- Purpose: carries an 8 g solar module behind a toy's stand and lets a child aim it.
- Datum: the stand's round bar, 2.9 mm across, in a slot 4.3 mm wide that is open aft.
- The module has an equal bar in a channel 4.3 mm wide. In the usual setting it lies 32.3 mm aft and 2.8 mm up, with the module level. The module's front reaches 25 mm forward of this bar, over the rounded top edge of the stand's stern.
- The stand's stern, about 20 mm high, reaches to 11 mm aft of the datum bar at its top and 15 at its foot. The bar is 16.2 mm above the table.
- Motion at the stand: 14 degrees down to 70 up. At the module: at least 85 degrees back.
- Both joints must hold any setting by themselves. The module's moment at the stand is up to 2.9 N mm.
- It snaps on and off by hand, at up to 60 N, with no tools.
- Make 500,000 a year.

Both joints must turn, hold and come off by hand, so each end is an open fork that grips its bar by 0.2 mm across the diameter. Slots behind the seats make the jaws springy, and heels stop a bar from being forced into a slot. ABS takes this flexing.

The link is 4 mm wide, which leaves 0.15 mm on each side in both channels. It runs straight for 27 mm, then rises at 47 degrees for 7.3 mm. The crank puts the module's bar 5.3 mm above the link's line, so that the module's front passes over the stern, while the link itself lies nearly level.

A groove 1.7 mm wide in each side leaves a web of 1.2 mm, so the piece cools evenly and uses less plastic. The mould parts through this web. Both forks are cut straight across the link, so they open along the pull and need no slides.

The model, in CadQuery:

```python
"""Link. The stand's bar is at the origin, y is aft and z is up; in the usual setting the link is turned 4.5 degrees down from here."""

import math
import cadquery as cq


class Fork:
    def __init__(self, bar, depth, root, tip):
        self.bar, self.depth, self.root, self.tip = bar, depth, root, tip


BAR_D = 2.9
HULL_FORK = Fork(BAR_D, 4.7, 3.2, 2.55)  # on the stand's bar; the next is on the module's
TRAY_FORK = Fork(BAR_D, 4, 2.6, 2.3)
FORK_GRIP = 0.2  # across the bar: twice the mouldings' scatter
FORK_BARB, FORK_SLOT_IN = 0.08, 0.15  # the barbs and the slot's flanks stand in from the seat
FORK_NECK, FORK_HEEL_L, FORK_HEEL_R = 1, 0.8, 0.6  # a heel on each jaw closes the seat to this neck, and keeps the bar out of the slot
FORK_REACH, FORK_FLARE, FORK_TIP_R = 2.4, 0.15, 0.5
FORK_BACK = 0.5
LINK_W, LINK_T, LINK_L, CRANK_L, CRANK_ANGLE = 4, 4, 27, 7.3, 47
LINK_GROOVE_W, LINK_GROOVE_END, LINK_WEB = 1.7, 2.5, 1.2
BOTH = (-1, 1)


def polar(length, degrees):
    return cq.Vector(length * math.cos(math.radians(degrees)), length * math.sin(math.radians(degrees)))


def fork_gap(fork):
    """What a fork leaves open, its mouth toward +y: the slot, the neck between the heels, a seat that grips the bar, two barbs and a lead-in."""
    r = (fork.bar - FORK_GRIP) / 2
    throat, slot = r - FORK_BARB, r - FORK_SLOT_IN
    back, heel = slot - fork.depth, -r - FORK_HEEL_L
    barb = math.sqrt(r * r - throat * throat)
    side = [(0, throat), (barb + 0.3, throat), (FORK_REACH, r + FORK_FLARE), (2 * FORK_REACH, r + FORK_FLARE)]
    gap = (
        cq.Workplane("YZ")
        .moveTo(back, -slot)
        .lineTo(heel, -slot)
        .lineTo(heel, slot)
        .lineTo(back, slot)
        .tangentArcPoint((back, -slot), relative=False)
        .close()
        .extrude(LINK_W, both=True)
        .edges("|X")
        .edges(">Y")
        .fillet(FORK_HEEL_R)
    )
    neck = cq.Workplane("YZ").center(back / 2, 0).rect(-back, FORK_NECK).extrude(LINK_W, both=True)
    seat = cq.Workplane("YZ").circle(r).extrude(LINK_W, both=True)
    mouth = (
        cq.Workplane("YZ")
        .polyline([(x, -y) for x, y in side] + side[::-1])
        .close()
        .extrude(LINK_W, both=True)
    )
    return gap.union(neck).union(seat).union(mouth)


def fork_blank(fork):
    """A fork's outside, its mouth toward +y."""
    back = FORK_BACK - fork.depth
    return (
        cq.Workplane("YZ")
        .moveTo(back, -fork.root)
        .lineTo(FORK_REACH, -fork.tip)
        .lineTo(FORK_REACH, fork.tip)
        .lineTo(back, fork.root)
        .tangentArcPoint((back, -fork.root), relative=False)
        .close()
        .extrude(LINK_W / 2, both=True)
        .edges("|X")
        .edges(">Y")
        .fillet(FORK_TIP_R)
    )


knee = cq.Vector(LINK_L, 0)
LINK_END = knee + polar(CRANK_L, CRANK_ANGLE)

ends = [(cq.Vector(0, 0), 180, HULL_FORK), (LINK_END, CRANK_ANGLE, TRAY_FORK)]


def bar(width, short, start, thickness):
    """The cranked strip, extruded from x = start; the centres of its round ends lie that far short of each fork's slot."""
    strip = cq.Workplane("YZ")
    for place, angle, fork in ends:
        end = place - polar(fork.depth + short, angle)
        middle = (end + knee) * 0.5
        strip = strip.union(
            cq.Workplane("YZ", origin=(start, 0, 0))
            .center(middle.x, middle.y)
            .slot2D((end - knee).Length + width, width, angle)
            .extrude(thickness)
        )
    corner = knee + polar(width / 2, 90 + CRANK_ANGLE / 2)
    return (
        strip.edges("|X")
        .edges(cq.selectors.NearestToPointSelector((start + thickness / 2, corner.x, corner.y)))
        .fillet(width / 2)
    )


def put(shape, place, angle):
    return shape.rotate((0, 0, 0), (1, 0, 0), angle).translate((0, place.x, place.y))


link = bar(LINK_T, 0, -LINK_W / 2, LINK_W)
for place, angle, fork in ends:
    link = link.union(put(fork_blank(fork), place, angle))
    link = link.cut(put(fork_gap(fork), place, angle))
link = (
    link.edges("|X")
    .filter(lambda e: HULL_FORK.depth + 1 < e.Center().y < LINK_L / 2)
    .fillet(3)
)
for s in BOTH:
    link = link.cut(bar(LINK_GROOVE_W, LINK_GROOVE_END, s * LINK_WEB / 2, s * LINK_W))

result = link
```
